A welding torch is held in a clamp beside the robot's last axis. This piece joins the clamp to the shock sensor on that axis, and must bring the wire tip back to its place after a change.

Datum: centre of the sensor's Ø56 face; z outward, x toward the torch.

- Sensor: M5 threads at x = −22 and −9; Ø4 dowels, 5 mm proud, at x = 0 and 20; all at y = 0.
- Torch axis: through (54, 0, 64), its outer end leaning 13° back toward the sensor's axis.
- Clamp: a flat back, 24 × 50 mm, parallel to the torch axis and 26 mm from it. M5 threads at (20.1, 0, 95.2) and (14.3, 0, 120.5); Ø4 dowels, 5 mm proud, at (21.7, −7, 88.4) and (12.7, 7, 127.3).
- Clear the Ø42 torch collar just below the clamp and the Ø33 cable behind it.
- Load: 110 N sideways at the tip, 330 mm above the sensor.
- 400 a year.

The two joint faces lie 77° apart, so the arm is a bent bar: a foot on the sensor, a web that passes the torch's collar, and a cheek under the clamp. All of it fits one outline, milled from 24 mm plate. Foot and cheek are 11 mm thick.

The web is thinnest about 52 mm above the sensor, at some 10.6 mm. There the load gives 110 N × 0.277 m = 30 N m, and 30,400 / (24 × 10.6² / 6) = 68 MPa. Beside the foot's front screw hole it is at most 110 × 330 / (18.5 × 11² / 6) = 97 MPa. 7075-T6 yields near 500 MPa, so a harder knock before the robot stops doesn't bend the arm.

Location is by dowels, as screws in 5.5 mm holes can shift. Two round holes would need the dowels' spacing to be exact. Each face therefore has one reamed hole and one slot that points at it, 4.02 mm wide and 6 mm long. The slot fixes the angle and lets the spacing scatter. The foot's screws lie behind the cheek, so a straight key reaches them.

CAD program (build123d, mm):

```python
"""Torch arm. x and y are as in the brief; z = 0 is the sensor's back, 36 below the brief's datum, so the foot stands at z = 36."""

from math import atan2, cos, degrees, radians, sin, tan
from typing import NamedTuple
from build123d import *

DOWEL = 4
SLOT_PLAY, SLOT_ROOM = 0.02, 1  # of a dowel in its slot: across, and to each end
PITCH = {3: 0.5, 4: 0.7, 5: 0.8, 6: 1, 8: 1.25, 10: 1.5, 12: 1.75, 14: 1, 16: 2, 24: 1.5, 32: 1.5, 36: 1.5}
TAP_DRILL = {3: 2.5, 4: 3.3, 5: 4.2, 6: 5, 8: 6.8, 10: 8.5, 12: 10.2, 14: 13, 16: 14, 36: 34.5}
CLEAR = {3: 3.4, 4: 4.5, 5: 5.5, 6: 6.6, 8: 9, 10: 11, 16: 18}
POINT, REAM = 140, 0.2  # carbide drills, and what they leave for the reamer
X, Y, Z = Vector(1, 0, 0), Vector(0, 1, 0), Vector(0, 0, 1)


def face(x, y, z, out, across=None):
    """A plane on a piece's surface; its z points out of the metal."""
    return Plane((x, y, z), x_dir=across or (Y if abs(out.X) > 0.9 else X), z_dir=out)


def polar(r, angle):
    return r * cos(radians(angle)), r * sin(radians(angle))


def oblong(x0, x1, y0, y1, r=0):
    return [(x0, y0, r), (x1, y0, r), (x1, y1, r), (x0, y1, r)]


def flipped(plane):
    return Plane(plane.origin, plane.x_dir, -plane.z_dir)


def along(plane, u, v=0):
    """The same plane, its origin moved within it."""
    return Plane(plane.from_local_coords((u, v, 0)), plane.x_dir, plane.z_dir)


class Holes(NamedTuple):
    """Drilled, reamed, tapped or flat-bottomed holes that go depth into a face."""
    face: Plane
    at: list
    d: float
    depth: float
    kind: str = "drill"  # drill, ream, tap or spot (a counterbore or spot face)
    through: bool = True
    above: float = 0  # rough metal that the tool meets before the face
    passage: float = 0  # how deep the drill goes, where that isn't as usual: on from a tapped hole into a room
    point: float = POINT


class Bore(NamedTuple):
    """A round seat, milled depth into a face."""
    face: Plane
    d: float
    depth: float
    lead: float = 0
    above: float = 0


class Pocket(NamedTuple):
    """A flat floor inside an outline, milled depth into a face."""
    face: Plane
    rim: list
    depth: float
    above: float = 0


def clear(on, at, size, depth, **more):
    return Holes(on, at, CLEAR[size], depth, **more)


def reamed(on, at, d, depth, through=False):
    return Holes(on, at, d, depth, "ream", through)


def turned_by(plane, angle):
    """The same plane, turned about its own z."""
    return Plane(plane.origin, plane.from_local_coords((*polar(1, angle), 0)) - plane.origin, plane.z_dir)


def dowel_slot(on, at, other, d, depth):
    """For one of two dowels: a slot that points at the other's round hole, so that their distance is free to scatter."""
    long, wide = d / 2 + SLOT_ROOM, (d + SLOT_PLAY) / 2
    return Pocket(turned_by(along(on, *at), degrees(atan2(other[1] - at[1], other[0] - at[0]))), oblong(-long, long, -wide, wide, wide), depth)


def drill_size(h):
    return TAP_DRILL[h.d] if h.kind == "tap" else h.d - REAM if h.kind == "ream" else h.d


def drill_depth(h):
    """How deep the drill's full diameter goes: three pitches past a blind thread, and 1 past a reamer."""
    return h.passage or h.depth + (0 if h.through else 3 * PITCH[h.d] if h.kind == "tap" else 1 if h.kind == "ream" else 0)


def corners(points):
    """Each corner (x, y, radius) of a closed outline as the start, middle and end of its fillet."""
    out = []
    for a, b, c in zip([points[-1], *points], points, [*points[1:], points[0]]):
        p, r = Vector(*b[:2]), b[2] if len(b) > 2 else 0
        u, v = (Vector(*a[:2]) - p).normalized(), (Vector(*c[:2]) - p).normalized()
        half = radians(u.get_angle(v)) / 2
        out.append((p + u * (r / tan(half)), p + (u + v).normalized() * (r / sin(half) - r), p + v * (r / tan(half)), r) if r else (p, p, p, 0))
    return out


def outline(points):
    """A flat face inside corners (x, y) or (x, y, radius)."""
    turns, edges = corners(points), []
    for (start, middle, end, r), following in zip(turns, [*turns[1:], turns[0]]):
        if r:
            edges.append(Edge.make_three_point_arc(start, middle, end))
        if (following[0] - end).length > 1e-6:
            edges.append(Edge.make_line(end, following[0]))
    made = Face(Wire(edges))
    return made if made.normal_at().Z > 0 else -made


def inset(points, by):
    """A convex outline, drawn anticlockwise, moved inward."""
    out = []
    for a, b, c in zip([points[-1], *points], points, [*points[1:], points[0]]):
        p = Vector(*b[:2])
        u, v = (Vector(*a[:2]) - p).normalized(), (Vector(*c[:2]) - p).normalized()
        q = p + (u + v).normalized() * (by / sin(radians(u.get_angle(v)) / 2))
        out.append((q.X, q.Y, max((b[2] if len(b) > 2 else 0) - by, 0)))
    return out


def spun(profile, on=Plane.XY):
    """A profile (radius, height) turned about a plane's z."""
    return on * Solid.revolve(Plane.XZ * outline(profile), 360, Axis.Z)


def slab(points, z0, z1, on=Plane.XY, mode=Mode.ADD, taper=0):
    """An outline extruded along a plane's z; with taper it narrows toward z1."""
    if taper:
        loft([on.offset(z0) * outline(points), on.offset(z1) * outline(inset(points, abs(z1 - z0) * tan(radians(taper))))], ruled=True, mode=mode)
    else:
        extrude(on.offset(z0) * outline(points), z1 - z0, dir=on.z_dir, mode=mode)


def cutters(f):
    """The metal that a machined feature takes away."""
    if isinstance(f, Pocket):
        return [Solid.extrude(f.face.offset(-f.depth) * outline(f.rim), f.face.z_dir * (f.depth + f.above))]
    r = f.d / 2
    if isinstance(f, Bore):
        mouth = [(r, -f.lead), (r + f.lead, 0)] if f.lead else [(r, f.above)]
        return [spun([(0, -f.depth), (r, -f.depth), *mouth, (0, mouth[-1][1])], f.face)]
    core, deep = drill_size(f) / 2, drill_depth(f)
    tip = [(0, -deep)] if f.through or f.kind == "spot" else [(0, -deep - core / tan(radians(f.point / 2)))]
    pilot = [(core, -deep), (core, -f.depth)] if deep > f.depth else []
    one = spun([*tip, *pilot, (r, -f.depth), (r, f.above), (0, f.above)])
    return [f.face.location * Pos(*p) * one for p in f.at]


def machine(*features):
    """Cuts bores, pockets and holes from the piece being built."""
    tools = [tool for f in features for tool in cutters(f)]
    add(tools[0].fuse(*tools[1:]) if tools[1:] else tools, mode=Mode.SUBTRACT, clean=False)


FLANK = Plane.XZ  # draws in x and z; its own z is -y


def end_face(z):
    return face(0, 0, z, Z)


SENSOR_LENGTH = 36
SENSOR_SCREWS = [(-22, 0), (-9, 0)]
SENSOR_DOWELS = [(0, 0), (20, 0)]
TORCH_AT = (54, 0, 100)
TORCH_TILT = 13
TORCH = Plane(TORCH_AT, x_dir=(cos(radians(TORCH_TILT)), 0, sin(radians(TORCH_TILT))), z_dir=(-sin(radians(TORCH_TILT)), 0, cos(radians(TORCH_TILT))))
COLLAR = [(-26, -21, 9), (13, -21, 14), (28, -12, 4), (28, 12, 4), (13, 21, 14), (-26, 21, 9)]
COLLAR_Z, COLLAR_H, HOLDER_W, HOLDER_T = 26, 50, 24, 11
COLLAR_MOUNTS = [(0, 12), (0, COLLAR_H - 12)]
COLLAR_DOWELS = [(7, 5), (-7, COLLAR_H - 5)]


def on_torch(x, z, r=0):
    at = TORCH.from_local_coords((x, 0, z))
    return at.X, at.Z, r


HOLDER_BACK = COLLAR[0][0] - HOLDER_T
HOLDER = [(-29, SENSOR_LENGTH, 2), (26, SENSOR_LENGTH, 4), (39, SENSOR_LENGTH + 22, 8), on_torch(COLLAR[0][0] + 4, 4, 6), on_torch(COLLAR[0][0], COLLAR_Z - 8, 9), on_torch(COLLAR[0][0], COLLAR_Z + COLLAR_H, 2),
          on_torch(HOLDER_BACK, COLLAR_Z + COLLAR_H, 2), on_torch(HOLDER_BACK, COLLAR_Z - 12, 9), (23, 88, 9), (23, 66, 9), (6, SENSOR_LENGTH + HOLDER_T, 9), (-29, SENSOR_LENGTH + HOLDER_T, 2)]
HOLDER_SENSOR_HOLES = clear(end_face(SENSOR_LENGTH + HOLDER_T), SENSOR_SCREWS, 5, HOLDER_T)
HOLDER_COLLAR_HOLES = clear(Plane(TORCH.from_local_coords((HOLDER_BACK, 0, COLLAR_Z)), x_dir=-Y, z_dir=-TORCH.x_dir), COLLAR_MOUNTS, 5, HOLDER_T)
HOLDER_SOLE, HOLDER_CHEEK = face(0, 0, SENSOR_LENGTH, -Z), flipped(HOLDER_COLLAR_HOLES.face.offset(-HOLDER_T))  # on the sensor, and under the clamp
CHEEK_DOWELS = [(u, -v) for u, v in COLLAR_DOWELS]
HOLDER_DOWEL_HOLES = [reamed(HOLDER_SOLE, SENSOR_DOWELS[:1], DOWEL, 6), reamed(HOLDER_CHEEK, CHEEK_DOWELS[1:], DOWEL, HOLDER_T, True)]
HOLDER_DOWEL_SLOTS = [dowel_slot(HOLDER_SOLE, *SENSOR_DOWELS[::-1], DOWEL, 6), dowel_slot(HOLDER_CHEEK, *CHEEK_DOWELS, DOWEL, 6)]

with BuildPart() as p:
    slab(HOLDER, -HOLDER_W / 2, HOLDER_W / 2, FLANK)
    machine(HOLDER_SENSOR_HOLES, HOLDER_COLLAR_HOLES, *HOLDER_DOWEL_HOLES, *HOLDER_DOWEL_SLOTS)

result = p.part
```
